Inside the clear electronics box of a bag-carrying robot, two upright pieces hold up the lid where people lean on it; either may have to take a whole 100 N hand. Each stands along y, from the box's 3 mm floor to a lid 40 mm above it, between end walls 136 mm apart whose middle is at y 2. The floor offers it slots of 3.5 × 16.5 mm centred at y −52 and 52. Eight thin motor leads cross one of them 24 mm above the floor, between y −39 and −13, and air has to pass between the box's bays. Two are needed a year.

This is a short wall loaded on its top edge, so a flat sheet on edge does the job. I cut it by laser from 3 mm clear acrylic, 135.8 × 40 mm, to match the slots and keep the box transparent. Two tabs, 16 wide and 2.5 deep, locate it and stay 0.5 mm short of the floor's underside.

Leads and air go through two windows of 40 × 26 mm with 5 mm corners. The front one spans y −46 to −6 and takes all eight leads. The windows leave 6 mm of sheet above them, and that strip is the weak place. With 100 N at the middle of a window and the strip's ends held, the moment is 100 × 40/8 = 500 N·mm on 3 × 6²/6 = 18 mm³, or 28 MPa. Acrylic takes that, so the windows can stay this large. A 14 mm post between them carries the middle of the lid.

The model, in FreeCAD:

```python
"""Divider, drawn flat: x is the box's y, and y is the height above the box's floor."""

import FreeCAD as App
import Part
from FreeCAD import Vector

PLATE_T = 3  # acrylic
WALL_T = 2  # acrylic
PLAY = 0.5  # of a tab in its slot: the cut's scatter and the sheet's
CEMENT_GAP = 0.1  # at each end, between the sheet and the box's end wall
BOX_FRONT = -68
BOX_REAR = 72
ROOM_H = 40
BOX_L, BOX_Y = BOX_REAR - BOX_FRONT, (BOX_FRONT + BOX_REAR) / 2
PLATE_L = BOX_L - 2 * (WALL_T + CEMENT_GAP)
DIVIDER_TAB = 16
DIVIDER_TAB_Y = (-52, 52)
DIVIDER_WINDOWS, WINDOW_L, WINDOW_H, WINDOW_UP = (-26, 28), 40, 26, 21  # for leads and air

divider = Part.makeBox(PLATE_L, ROOM_H, PLATE_T, Vector(BOX_Y - PLATE_L / 2, 0, 0))

tabs = [  # tabs into the plate
    Part.makeBox(DIVIDER_TAB, PLATE_T, PLATE_T, Vector(y - DIVIDER_TAB / 2, PLAY - PLATE_T, 0))
    for y in DIVIDER_TAB_Y
]
divider = divider.multiFuse(tabs).removeSplitter()

for y in DIVIDER_WINDOWS:
    window = Part.makeBox(
        WINDOW_L, WINDOW_H, PLATE_T, Vector(y - WINDOW_L / 2, WINDOW_UP - WINDOW_H / 2, 0)
    )
    corners = [e for e in window.Edges if e.BoundBox.ZLength > PLATE_T / 2]
    divider = divider.cut(window.makeFillet(5, corners))

result = divider
Part.show(result)
```
